The outer ring of a motor's rear ball bearing, 12 × 24 × 6 mm, must be clamped in its shield so that it neither creeps nor moves forward when the gear pulls on the shaft. With the ring's front face as datum, the shield's 37 mm hub ends 0.8 mm behind it and sends three M2.5 screws forward on a 32 mm circle, reaching 2.1 mm ahead of the datum, while the tips of three M2.5 brake screws may stand out midway between them. Ahead, the live winding starts 5 mm from the datum outside 18.1 mm radius, and its coils 6.5 mm from it outside 17.6 mm, all needing 3 mm of air; a 15 mm shaft neck turns through the middle at 6,500 rpm, with a 22 mm collar 8 mm ahead, and the yearly need is 1,200.

The cap must press on the bearing's outer ring and on nothing else. A recess 24.2 mm wide and 0.5 mm deep centres it on the ring, and 0.3 mm of gap stays to the shield's hub, so the screws' whole force goes into the ring. The 21 mm bore clears the shaft neck by 3 mm all round.

The winding leaves room for a plate only 2.5 mm thick. Its screws pull at 16 mm radius while the ring pushes back at about 11 mm, which would dish a thin plate. A collar 27.5 mm in diameter and 3 mm long stiffens it. The collar ends level with the end of the winding and stays more than 4 mm from it.

C45 gives the M2.5 threads strength in 2.5 mm of depth. Three 3 mm holes between them leave room for the tips of the brake's screws. The cap is turned from bar, parted off, drilled and zinc plated.

CAD program (FreeCAD, mm):

```python
"""Bearing cap. z = 0 is the plate's front face, 2 mm ahead of the front face of the bearing's outer ring; z points rearward."""

from math import cos, radians, sin, tan
import FreeCAD as App
import Part
from FreeCAD import Vector


def C(size):
    return "chamfer", size


def R(size):
    return "radius", size


rear_bearing = (12, 24, 6)
cap_t = 2.5
cap_recess = 0.5
cap_bore = 21
rear_hub_d, cap_holes = 37, (32, 3, 30)
cap_collar_d, cap_collar_l = 27.5, 3
cap_outside = [(cap_collar_d, -cap_collar_l, C(0.3)), (cap_collar_d, 0, R(0.4)), (rear_hub_d, 0, C(0.3)), (rear_hub_d, cap_t, C(0.2))]
cap_inside = [(cap_bore, -cap_collar_l, C(0.2)), (cap_bore, cap_t - cap_recess), (rear_bearing[1] + 0.2, cap_t - cap_recess), (rear_bearing[1] + 0.2, cap_t)]
brake_holes = (cap_holes[0], 3, 90)


def cornered(points):
    """A closed outline with its corners cut. For each point: its ends, with the middle of the arc between them if it is rounded."""
    flat = [Vector(point[0] / 2, 0, point[1]) for point in points]
    ends = []
    for k, point in enumerate(points):
        if len(point) == 2:
            ends.append([flat[k]])
            continue
        kind, size = point[2]
        back = (flat[k - 1] - flat[k]).normalize()
        on = (flat[(k + 1) % len(flat)] - flat[k]).normalize()
        half_angle = back.getAngle(on) / 2
        leg = size if kind == "chamfer" else size / tan(half_angle)
        first, last = flat[k] + back * leg, flat[k] + on * leg
        if kind == "chamfer":
            ends.append([first, last])
        else:
            middle = flat[k] + (back + on).normalize() * (size / sin(half_angle) - size)
            ends.append([first, middle, last])
    return ends


def section(outside, inside):
    """Half the section of a turned piece, with its chamfers and radii."""
    corners = cornered(outside + inside[::-1])
    edges = []
    for ends, following in zip(corners, corners[1:] + corners[:1]):
        if len(ends) == 3:
            edges.append(Part.Arc(*ends).toShape())
        elif len(ends) == 2:
            edges.append(Part.LineSegment(*ends).toShape())
        edges.append(Part.LineSegment(ends[-1], following[0]).toShape())
    return Part.Face(Part.Wire(edges))


def spots(circle):
    """The places of a hole circle."""
    pcd, count, first = circle
    angles = [radians(first + 360 * k / count) for k in range(count)]
    return [Vector(pcd / 2 * cos(a), pcd / 2 * sin(a), 0) for a in angles]


def holes(circle, diameter):
    """Cutters through the plate for a hole circle."""
    return [Part.makeCylinder(diameter / 2, cap_t + 2, spot - Vector(0, 0, 1)) for spot in spots(circle)]


cap = section(cap_outside, cap_inside).revolve(Vector(0, 0, 0), Vector(0, 0, 1), 360)
cap = cap.cut(holes(cap_holes, 2.5))
cap = cap.cut(holes(brake_holes, 3))  # room for the tips of the brake's screws

result = cap
Part.show(result)
```
